- Job: centre a fan's rotor in two ball bearings and hold it axially, at 2,560 rpm for years without service.
- All heights are from the mounting face, along the fan's axis.
- Bearings, size 608 with 8 mm bore: inner rings at 10 to 17 and 67 to 74. They must be able to slide, because a spring preloads them.
- Rotor bush: bore 7.96 mm, from 82 to 94. The shaft may not stand out above it.
- Spring: 8.6 mm inside, between the upper inner ring and the bush.
- A standard retaining clip for 8 mm shafts, 0.8 mm thick, bears on the lower ring's underside at 10.
- A dust cap closes the bore below height 1.4.
- Axial load on the clip: at most 45 N spring + 10 N air thrust + 12 N weight = 67 N.
- Radial load: 12 N of rotor weight, acting between the bearings. The drive torque bypasses the shaft.
- Yearly need: 50,000.

One diameter does two jobs here. At 7.99 mm the shaft slides in the 8 mm bearings, so the spring can preload them, yet it is 0.03 mm too large for the bush and holds there by a press fit. A plain cylinder can also be ground centreless.

C45 is turned, grooved while soft, then hardened and ground. The hard surface resists wear if an inner ring creeps on its loose seat.

Strength is ample. Even with the whole weight at the lower bearing, bending at the bush is 12 N × 68.5 mm = 822 N mm, or 32 × 822 / (π × 7.99³) = 16 MPa.

The length of 87 mm runs from height 7 to the bush's outer end. The clip's groove is 7.6 mm across and 0.9 mm wide, and starts 2.2 mm from the lower end. Its upper edge lies 0.1 mm inside the bearing, so the clip rests on the ring and not on that edge. On the other flank, 67 N over about 4.6 mm² gives 15 MPa.

Chamfers of 0.5 mm lead both ends in.

CAD program (build123d, mm):

```python
"""Shaft; its origin is the centre of its lower end, 7 mm above the mounting face."""

from build123d import *

TOP_Z = 94
SHAFT_D, SHAFT_L, LEAD_IN = 7.99, 87, 0.5  # slides in the bearings, so that the spring can preload them
SHAFT_Z = TOP_Z - SHAFT_L
REAR_BEARING_Z = 10
CLIP_T = 0.8
CLIP_GROOVE_D = 7.6
CLIP_GROOVE_W = 0.9
CLIP_Z = REAR_BEARING_Z - CLIP_T


def turned(points):
    """The solid of revolution of an outline of (radius, height)."""
    with BuildPart() as body:
        with BuildSketch(Plane.XZ):
            with BuildLine():
                Polyline(points, close=True)
            make_face()
        revolve()
    return body.part


def tube(bore, outside, length):
    return turned([(bore / 2, 0), (outside / 2, 0), (outside / 2, length), (bore / 2, length)])


with BuildPart() as shaft:
    with BuildSketch():
        Circle(SHAFT_D / 2)
    extrude(amount=SHAFT_L)
    chamfer(shaft.edges().filter_by(GeomType.CIRCLE), LEAD_IN)
    with Locations((0, 0, CLIP_Z - SHAFT_Z)):
        add(tube(CLIP_GROOVE_D, 2 * SHAFT_D, CLIP_GROOVE_W), mode=Mode.SUBTRACT)

result = shaft.part
```
